- Fixed core of a drone's outrunner motor: holds windings and bearings on the arm's pod.
- Datum: the pod's top face, z up along the shaft.
- Pod: 34 mm bore, and four 4.5 mm holes on a 21 mm radius for screws from below.
- Windings: 36 mm bore, z 30 to 48; coils reach down to z 26.5.
- Bearings: two, 28 x 8 mm, at z -2 to 6 and 40 to 48. A preload spring needs 1.5 mm under the upper one. Lift reaches the hub through the lower one.
- Three 5 mm leads pass at a 32 mm radius, 30° apart, the middle one midway between two of the pod's screw holes. Each runs in a 9.3 mm rubber bush that reaches up to z 21.
- Rotating ring: 100 mm outside, starts at z 22; cooling air must enter from below it.
- Load: 265 N up, 10 N·m peak.
- Wet; 1,800 a year.

Bearings and windings must share one axis, or the air gap varies. That makes this a turned part, in 6061.

Both bearing seats are 28.02 mm, a sliding fit for bonding. A 24 mm bore between them leaves a shoulder above the lower bearing, which takes the lift. The upper seat is 1.5 mm deeper than its bearing, for the spring. Outside, a 35.95 mm seat carries the windings, with a wall of 4 mm round the bearing.

A 33.9 mm spigot centres the hub in the pod. Four M4 threads, 8.5 mm deep, hold it: 10 N·m puts 10 / (4 x 0.021) = 119 N sideways on each screw, and lift adds 66 N of pull.

A 3 mm dish, 98 mm across, shields the coils from below and stops 1 mm short of the rotating ring. Of its twelve 10 mm holes, nine admit air and three pass the leads in their bushes. The rim has 30 notches.

The part in CadQuery (millimetres):

```python
"""Stator hub. The origin lies on the shaft's axis, 24 mm below the pod's top face."""

import math
import cadquery as cq

PITCH = {3: 0.5, 4: 0.7, 5: 0.8, 6: 1, 8: 1.25, 10: 1.5, 12: 1.75}  # ISO 261 coarse
LEAD_IN = 0.5
POD_Z = (-24, 24)
HUB_PILOT = 34
HUB_SCREW_R = 21
VENT_R = 32
DISH_VENTS = [(VENT_R * math.cos(a), VENT_R * math.sin(a)) for a in map(math.radians, range(-30, 330, 30))]
HUB_SCREWS = [(HUB_SCREW_R * math.cos(a), HUB_SCREW_R * math.sin(a)) for a in map(math.radians, range(45, 360, 90))]
STATOR_BORE = 36
STACK_Z = (54, 72)
BEARING_D = 28
BEARING_W = 8
BEARING_SEAT = 28.02
HUB_FOOT = POD_Z[1] - 2
PRELOAD_GAP = 1.5
SPACER_Z = (HUB_FOOT + BEARING_W, STACK_Z[1] - BEARING_W)
DISH_Z, DISH_D, DISH_NOTCHES, DISH_NOTCH = (42, 45), 98, 30, (4, 43)
HUB_OUTSIDE = [(HUB_PILOT - 1, HUB_FOOT), (HUB_PILOT - 0.1, HUB_FOOT + 0.45), (HUB_PILOT - 0.1, POD_Z[1]), (50, POD_Z[1]),
    (50, DISH_Z[0]), (DISH_D - 4, DISH_Z[0]), (DISH_D, DISH_Z[0] + 2), (DISH_D, DISH_Z[1]),
    (40, DISH_Z[1]), (40, STACK_Z[0]), (STATOR_BORE - 0.05, STACK_Z[0]), (STATOR_BORE - 0.05, STACK_Z[1] - LEAD_IN), (STATOR_BORE - 1, STACK_Z[1])]
HUB_INSIDE = [(BEARING_D + 1, HUB_FOOT), (BEARING_SEAT, HUB_FOOT + LEAD_IN), (BEARING_SEAT, HUB_FOOT + BEARING_W), (24, HUB_FOOT + BEARING_W),
    (24, SPACER_Z[1] - PRELOAD_GAP), (BEARING_SEAT, SPACER_Z[1] - PRELOAD_GAP), (BEARING_SEAT, STACK_Z[1] - LEAD_IN), (BEARING_D + 1, STACK_Z[1])]


def half_section(outside, inside):
    """The sketch of a turned piece from its (diameter, place along the axis) corners."""
    corners = outside + inside[::-1]
    return cq.Workplane("XZ").polyline([(d / 2, z) for d, z in corners]).close()


width, root = DISH_NOTCH
dish_t = DISH_Z[1] - DISH_Z[0]

part = half_section(HUB_OUTSIDE, HUB_INSIDE).revolve(360, (0, 0, 0), (0, 1, 0))

# notches and vents in the dish
part = (
    part.copyWorkplane(cq.Workplane("XY", origin=(0, 0, DISH_Z[0])))
    .polarArray(root + 5, 0, 360, DISH_NOTCHES)
    .slot2D(10 + width, width)
    .cutBlind(dish_t)
    .pushPoints(DISH_VENTS)
    .circle(10 / 2)
    .cutBlind(dish_t + 0.5)
)

# M4 tapped holes, each with its tap drill running on 3 pitches deeper
part = (
    part.copyWorkplane(cq.Workplane("XY", origin=(0, 0, POD_Z[1])))
    .pushPoints(HUB_SCREWS)
    .circle(4 / 2)
    .cutBlind(8.5)
    .pushPoints(HUB_SCREWS)
    .circle((4 - PITCH[4]) / 2)
    .cutBlind(8.5 + 3 * PITCH[4])
)

result = part
```
